This is the swinging finger of an air gripper, two per gripper, 1,000 a year. It turns 90° on a hardened 3 mm pin between cheeks 8 mm apart, in grease and oil mist, for 3 million cycles.

Measure from the pivot. A link plate, 2.66 thick with 5 mm round ends, joins it by a 3 mm pin 7.8 long, 6 mm behind the pivot. The link lies on the gripping side, at 60 to 93° to the line from that pin to the pivot. The slot ends 10 mm behind the pivot. The rod's head has a 2.6 mm radius round the link's far pin, 6.8 mm away.

In front, a jaw sits on a face 2 mm to the gripping side. Its 8 mm channel clasps the finger from 13 to 28.5 mm out, with M3 screws at 16.5 and 24.5 that reach 5 mm past the face. Worst loads with both jaws gripping: 407 N at the link pin, and 188 N on the jaw, 13 mm out and 16.35 mm above the finger's middle.

The pivot must be hard, while the heel and threads must stay tough. Stainless 420 does both: I mill it from heat-treated bar, induction harden only the boss, then grind its bore and faces.

It is 7.95 mm thick, 0.05 mm less than the gap between the cheeks. Boss and heel are 6 mm wide, which clears the rod's head by 6.8 × sin 60° − 3 − 2.6 = 0.3 mm at the closest point. The finger is 5 mm deep, so the screws end flush. Where it meets the boss, 188 N gives 40 MPa of bending and about 66 MPa of twist, 121 MPa combined.

The heel is forked 3 mm high for the link, with 2.5 mm prongs. Both have 2.98 mm holes that grip the link pin; the pivot bore is 3.03 mm and runs free. The fork's root is square on the outside and leans 30° on the gripping side, because the link swings in to 60° there. The shape is symmetrical about its middle plane, so one part serves both sides.

CAD program (CadQuery, mm):

```python
"""Lever."""

from math import radians, tan
import cadquery as cq

M3 = (3, 0.5, 2.5)
THREAD_MOUTH = 0.1
EDGE = 0.3  # edge breaks and lead-ins
PIN_D = 3
LEVER_T, LEVER_R, LEVER_L, FINGER_T = 7.95, 3, 28.5, 5
SEAT = FINGER_T - LEVER_R  # from the pivot to the finger's inner face
NECK_FROM, NECK_TO, NECK_R = -6, -2, 4  # where the finger widens to the boss
TIP_HOLE, HOLE_PITCH = 4, 8
HEEL = 6  # from the pivot to the link pin
FORK_H, FORK_ROOT = 3, 2.5
FORK_RELIEF = 30  # lean of the fork's root on the inner side
PIN_PLAY, PIN_PRESS = 0.03, 0.02  # all six pins are DIN 5402 needle rollers of 3 mm
PIVOT_BORE_D = PIN_D + PIN_PLAY  # in the levers' bosses and the links' eyes
PIN_SEAT_D = PIN_D - PIN_PRESS  # each link pin is pressed into both prongs of its fork, and ends short of the body's cheeks
JAW_HOLES = [TIP_HOLE, TIP_HOLE + HOLE_PITCH]


def through_hole(d, length, mouth=EDGE):
    """The room of a hole that is countersunk at both ends, centred on z = 0."""
    r, h = d / 2, length / 2
    return (
        cq.Workplane("XZ")
        .polyline([(0, h), (r + mouth, h), (r, h - mouth), (r, mouth - h), (r + mouth, -h), (0, -h)])
        .close()
        .revolve(360, (0, 0, 0), (0, 1, 0))
    )


def lever_blank():
    """The lever about its pivot: finger toward -x, gripping side toward +y."""
    return (
        cq.Workplane("XY")
        .workplane(offset=-LEVER_T / 2)
        .moveTo(HEEL, -LEVER_R)
        .threePointArc((HEEL + LEVER_R, 0), (HEEL, LEVER_R))
        .lineTo(NECK_TO, LEVER_R)
        .lineTo(NECK_FROM, SEAT)
        .lineTo(-LEVER_L, SEAT)
        .lineTo(-LEVER_L, -LEVER_R)
        .close()
        .extrude(LEVER_T)
        .edges("|Z")
        .edges(cq.selectors.BoxSelector((NECK_FROM - 1, SEAT - 1, -1), (NECK_TO + 1, LEVER_R + 1, 1)))
        .fillet(NECK_R)
    )


def fork_root():
    """The root of the heel's fork: square outside, and leaning inside to let the link swing."""
    knee = FORK_ROOT * tan(radians(FORK_RELIEF / 2))
    return [(FORK_ROOT, -LEVER_R), (FORK_ROOT, knee), (FORK_ROOT - (LEVER_R - knee) * tan(radians(FORK_RELIEF)), LEVER_R)]


thread = through_hole(M3[0], FINGER_T, THREAD_MOUTH).rotate((0, 0, 0), (1, 0, 0), 90)
pivot, seat = through_hole(PIVOT_BORE_D, LEVER_T), through_hole(PIN_SEAT_D, LEVER_T)
fork = (
    cq.Workplane("XY")
    .workplane(offset=-FORK_H / 2)
    .polyline([*fork_root(), (HEEL + LEVER_R + 1, LEVER_R), (HEEL + LEVER_R + 1, -LEVER_R)])
    .close()
    .extrude(FORK_H)
)

lever = lever_blank().cut(fork).cut(pivot).cut(seat.translate((HEEL, 0, 0)))
for x in JAW_HOLES:
    lever = lever.cut(thread.translate((x - LEVER_L, SEAT - FINGER_T / 2, 0)))

result = lever
```
